Every week an operator opens a vacuum pump's air filter by hand, without tools. Four knobs hold its cover; this is the knob.
- Bolt: each knob turns a standard M8 × 45 hexagon bolt, head 13 across flats and 5.3 high, and must never slip on it or lose it.
- Cover: aluminium, 26 mm thick at the bolt; the knob bears on its outer face. The cover's nearest edge is 21.5 mm from the bolt's axis.
- Housing: the M8 thread begins right under the cover and is 20 mm deep.
- Load: about 2 N m by hand, which pulls the bolt with some 1.2 kN. In use, vacuum holds the cover on as well.
- Dusty workshop, up to 40 °C, beside a warm pump.
- 8,000 a year.

The knob is moulded round the bolt's head. The hexagon then carries the torque, and bolt and knob can't part. At 8,000 a year a mould pays, and there is nothing to assemble.

The pull of the bolt passes through the plastic under its head: 1,200 N on about 96 mm², or 12 MPa. PA6 with 30% glass bears that when warm. This layer is 2.5 mm thick, which leaves 45 − 2.5 − 26 = 16.5 mm of bolt in the housing's thread, short of its end.

At 38 mm across, 2 N m takes about 105 N at the rim, which fingers manage, and the knob stays 2.5 mm inside the cover's edge. Twenty-four shallow flutes give grip.

The knob is 11 mm high. A ring-shaped hollow from below leaves a 3.2 mm roof and a rim just under 3 mm thick, so the walls are nearly even and cool without sink marks. All walls have draft.

The part in CadQuery (millimetres):

```python
"""Knob."""

from math import cos, radians, tan
import cadquery as cq

DRAFT = 1
KNOB_D, KNOB_H, KNOB_BOLT_Z = 38, 11, 2.5


def slope(length, angle=DRAFT):
    return length * tan(radians(angle))


def turned(*points):
    return cq.Workplane("XZ").polyline(points).close().revolve(360, (0, 0), (0, 1))


def boss(d, z0, z1, draft=DRAFT):
    """A round boss that is d across at its tip, z1."""
    return turned((0, z0), (d / 2 + slope(abs(z1 - z0), draft), z0), (d / 2, z1), (0, z1))


def fluted(d, count, z0, z1):
    """A round grip with a chamfered top."""
    grip = boss(d - slope(2 * (z1 - z0)), z0, z1).faces(">Z").edges().chamfer(1.5)
    flute = boss(2.2, z1 - z0, -1).rotate((0, 0, 0), (0, 1, 0), -DRAFT).val()
    flutes = (
        cq.Workplane("XY", origin=(0, 0, z0))
        .polarArray(d / 2 + 0.7, 180 / count, 360, count)
        .eachpoint(lambda loc: flute.moved(loc))
    )
    return grip.cut(flutes)


def hexagon(flats, z0, z1):
    return cq.Workplane("XY", origin=(0, 0, z0)).polygon(6, flats / cos(radians(30))).extrude(z1 - z0)


def make_hex_bolt(d, length, flats, head):
    shank = cq.Workplane("XY").circle(d / 2).extrude(-length)
    return hexagon(flats, 0, head).union(shank)


def make_knob_bolt():
    return make_hex_bolt(8, 45, 13, 5.3)


result = (
    fluted(KNOB_D, 24, 0, KNOB_H)
    .cut(turned((9.7, 0), (16.2, 0), (16, KNOB_H - 3.2), (9.9, KNOB_H - 3.2)))
    .cut(turned((9.5, KNOB_H), (10, KNOB_H - 0.6), (11, KNOB_H - 0.6), (11.5, KNOB_H)))
    .cut(make_knob_bolt().translate((0, 0, KNOB_BOLT_Z)))
)
```
